- Job: the upper rear cross member of a steel bench frame. It ties two legs together and stiffens the bench top.
- Legs: 80 mm square steel tubes, inner faces 690 mm apart.
- Datum: underside of the 15 mm steel bench top, which rests on this member.
- A horizontal steel connector plate, 8 mm thick and 260 mm long, joins its rear face. The plate's upper side is 70 mm below the datum.
- Load: 700 N at mid-length from a sliding column. Sag under 0.1 mm, because the column's rail lies on the top.
- The joined frame is heated to about 600 °C to relieve stress, then painted.
- Five a year.

The connector plate sets the height. Its upper side lies 70 mm down, so a 60 mm member would leave it hanging free. I take 80 x 40 mm rectangular tube with a 3 mm wall, in S235 because it is welded to legs, top and plate.

As a simple beam it has I = 522,000 mm⁴ with its rounded corners. With 700 N in the middle it sags 700 x 690³ / (48 x 210,000 x 522,000) = 0.04 mm, and the bench top helps further.

It is sawn square to 690 mm, so it fits straight between the legs. Welding closes both ends, and trapped air would build up pressure at 600 °C. One 4 mm vent in the underside, at mid-length, lets it out, and faces down so that dirt stays out.

The part in OpenSCAD (millimetres):

```openscad
// Rear apron. The origin is the middle of the tube, 40 below the underside of the bench top; x runs along the tube, z up.

$fn = 96;

LEG = 80;
WALL = 3;
LEG_X = [-385, 385];
SPAN_X = LEG_X[1] - LEG_X[0] - LEG;
TUBE_W = 40;
APRON_H = 80;
VENT = 4;

height = APRON_H;
length = SPAN_X;
eps = 0.01;

module rectangle(w, h, radius) {
    offset(r = radius)
        square([w - 2 * radius, h - 2 * radius], center = true);
}

// A rectangular tube along x, centred on the origin.
module tube(w, h, length) {
    rotate([90, 0, 90])
        linear_extrude(length, center = true)
            difference() {
                rectangle(w, h, 2 * WALL);
                rectangle(w - 2 * WALL, h - 2 * WALL, WALL);
            }
}

difference() {
    tube(TUBE_W, height, length);

    // vent for welding
    translate([0, 0, -height / 2 - eps])
        cylinder(d = VENT, h = WALL + 2 * eps);
}
```
